Datum: x rearward, y outward, z up (mm); the chain side of this plate lies at y = 1.4.

- Job: the frame-side plate of a derailleur's cage, which pushes the chain onto the large ring.
- Joins for good to the outer plate's bridge: a level steel strip from x = 0.7 to 13.2, top at z = −1.4, starting at y = 2.4. Two locating pips, 2 across, stand on it at y = 10.
- The outer plate's chain side is at y = 13.9; it spans x = −16 to 83. Its rear ear comes down to z = −3.9 behind the bridge, on the frame side.
- Tail: an M4 screw at x = 79, z = −40.2, with a 12.5 spacer between the plates and a 7 mm nut on the frame side. The nut must not turn.
- Load: the chain pushes with 40 N toward the frame, mostly on the rear half, and rubs.
- Rain and salt; 50,000 a year.

A long thin plate with a side load wants a rim, so this is a pressing in 1.4 mm DC01 with its edge turned toward the frame. The chain side stays smooth, with rounded edges. The rim makes the plate 3.9 mm deep at nose and tail and 2.4 mm between. At the tail it follows part of a hexagon, 7.4 mm across inside, which keeps the nut from turning.

At the top the rim runs out and a 12.5 mm neck folds over the bridge. The lap ends at y = 9 against the two pips, which place it for copper brazing. The plate is trimmed back behind the neck to clear the ear.

The neck is the weak section. The chain pushes below and behind it, so it bends and twists, while the screw and spacer at the tail pass part of the load to the outer plate. That share is hard to calculate, so the neck must be tested. Case-hardening after brazing helps there and resists the chain's rubbing; chrome covers it.

The model, in CadQuery:

```python
"""Inner plate."""

from math import cos, radians, sin, tan
import cadquery as cq


def polar(radius, angle, about=(0, 0)):
    return about[0] + radius * cos(radians(angle)), about[1] + radius * sin(radians(angle))


INNER_T = 1.4
BEND_R, RIM_R = 1, 0.7
NECK = 0.7, 13.2  # x of the bridge's edges
TAIL, TAIL_R, TAIL_HOLE = (79, -40.2), 5.1, 4.3
RIM_W, LAP_R = RIM_R + INNER_T, BEND_R + INNER_T
LAP = (LAP_R, 9)
TRAY = [(NECK[0] - RIM_W, 12, 0), (NECK[0] - RIM_W, -4.5, 3), (-19.6, -8.9, 9.4), (-19.6, -25.1, 9.4), (28.7, -30.2, 220),
        (70, TAIL[1] - TAIL_R, 15), *[(*polar(TAIL_R / cos(radians(30)), a, TAIL), 2.4) for a in (-60, 0, 60)],
        (69, TAIL[1] + TAIL_R, 12), (42.2, -17.3, 190), (NECK[1] + RIM_W, -6.7, 4.5), (NECK[1] + RIM_W, 12, 0)]  # x, z
RIM_TOP = [(-21, -2.5, 0), (1.5, -2.5, 2), (3.5, -1, 2), (65, -1, 20), (74, -2.5, 20), (86, -2.5, 0), (86, -6, 0), (-21, -6, 0)]  # x, y
RIM_FADE = [(-0.3, 0, 0), (-0.3, -3.2, 2), (-2.8, -7, 0), (-6, -7, 0), (-6, 0, 0)]  # y, z: the rim runs out toward the neck
RIM_ENDS = [(NECK[0], -2.5, 0), (NECK[1], -2.5, 0), (15.3, -5.9, 2), (20, -7.3, 0), (20, 13, 0), (-6, 13, 0), (-6, -4.8, 0),
            (-1.7, -4.4, 2)]  # x, z of what is trimmed off at the neck


def rounded(workplane, corners):
    """The closed outline through the corners (u, v, radius); the first corner is sharp."""
    outline = workplane.moveTo(*corners[0][:2])
    for before, corner, after in zip(corners, corners[1:], corners[2:] + corners[:1]):
        u, v, radius = corner
        if not radius:
            outline = outline.lineTo(u, v)
            continue
        at = cq.Vector(u, v)
        back = (cq.Vector(*before[:2]) - at).normalized()
        ahead = (cq.Vector(*after[:2]) - at).normalized()
        half = back.getAngle(ahead) / 2
        start = at + back * (radius / tan(half))
        middle = at + (back + ahead).normalized() * (radius / sin(half) - radius)
        end = at + ahead * (radius / tan(half))
        outline = outline.lineTo(start.x, start.y).threePointArc((middle.x, middle.y), (end.x, end.y))
    return outline.close()


def dish(inset):
    """The inner plate's dish before it is trimmed: its outside, or with an inset its inside."""
    outline = rounded(cq.Workplane("XZ", origin=(0, INNER_T - inset, 0)), TRAY)
    if inset:
        outline = outline.offset2D(-inset)
    return outline.extrude(5).faces(">Y").edges("not >Z").fillet(RIM_W - inset)


plate = (
    dish(0)
    .cut(dish(INNER_T))
    .cut(rounded(cq.Workplane("XY"), RIM_TOP).extrude(50, both=True))
    .cut(rounded(cq.Workplane("YZ"), RIM_FADE).extrude(30, both=True))
    .cut(rounded(cq.Workplane("XZ"), RIM_ENDS).extrude(6, both=True))
    .cut(cq.Workplane("XZ").moveTo(*TAIL).circle(TAIL_HOLE / 2).extrude(6, both=True))
)

# y, z section of the leaf that bends down into the plate
leaf = (
    cq.Workplane("YZ", origin=(NECK[0], 0, 0))
    .moveTo(0, -LAP_R - 1)
    .lineTo(0, -LAP_R)
    .tangentArcPoint((LAP[0], 0), relative=False)
    .lineTo(LAP[1], 0)
    .lineTo(LAP[1], -INNER_T)
    .lineTo(LAP[0], -INNER_T)
    .tangentArcPoint((INNER_T, -LAP_R), relative=False)
    .lineTo(INNER_T, -LAP_R - 1)
    .close()
    .extrude(NECK[1] - NECK[0])
)

result = plate.union(leaf)
```
